- Backs a thin sheet cover behind a pressure-sensitive safety edge, so that a knock presses the edge and doesn't just dent the cover.
- Datum: outer face of the chassis wall, and that wall's lower edge.
- The cover's inner face is 57 mm out from the wall and must come off freely.
- The safety edge covers heights -1.5 to 14.5 mm.
- A 4 mm lead runs along the wall, 27 mm out and 6.5 mm up. It is laid after the stay is in place.
- Load: 500 N straight inward, taken by one stay.
- Indoors and dry.
- Yearly need: 960.

The push runs straight from cover to wall, so a small plate standing edge-on is enough. It is laser-cut from 6 mm S355 and welded to the wall by its short edge; at 960 a year, a flat blank without bending keeps the work low.

It reaches 56.5 mm, leaving 0.5 mm to the cover. The cover can be lifted off, yet meets the stay almost at once when pushed. Welding alone doesn't hold that gap, as the welded chassis may be out by 3 mm each way. So each stay is tacked against a straight bar, laid across the faces that the cover is screwed to, with a 0.5 mm shim between. Where the wall stands too far out, the stay's short edge is ground back first; where it lies too far in, a larger fillet makes up the gap. The height of 28 mm covers all but the lowest 1.5 mm of the safety edge and goes well above it.

A notch 14 mm wide and 14 mm high, open at the bottom, lets the lead be pushed in from below. Over the notch 14 x 6 mm remains. The push comes 14.5 mm below the middle of that section, so 500 N gives 6 MPa of compression and 37 MPa of bending. The two outer corners have 2 mm radii, so they don't dig into the sheet.

The model, in build123d:

```python
"""Bumper stay. x points out from the web, y up from its lower edge."""

from build123d import *

CENTRE = [(0, 0)]
SHEET, BEND_R = 2, 2
LINER_IN = 57
WEB_OUT = LINER_IN + SHEET
STAY_T, STAY_H, STAY_GAP, STAY_NOTCH = 6, 28, 0.5, (14, 14, 4)  # stays on the webs back the covers behind the safety edges
BUMPER_LEAD_IN = 32


def window(size, at=CENTRE, mode=Mode.SUBTRACT):
    with Locations(*at):
        RectangleRounded(*size, mode=mode)


with BuildPart() as stay:
    with BuildSketch():
        Rectangle(LINER_IN - STAY_GAP, STAY_H, align=Align.MIN)
        fillet(vertices().group_by(Axis.X)[-1], BEND_R)
        window((STAY_NOTCH[0], 2 * STAY_NOTCH[1], STAY_NOTCH[2]), [(WEB_OUT - BUMPER_LEAD_IN, 0)])  # way for the edges' leads
    extrude(amount=STAY_T / 2, both=True)

result = stay.part
```
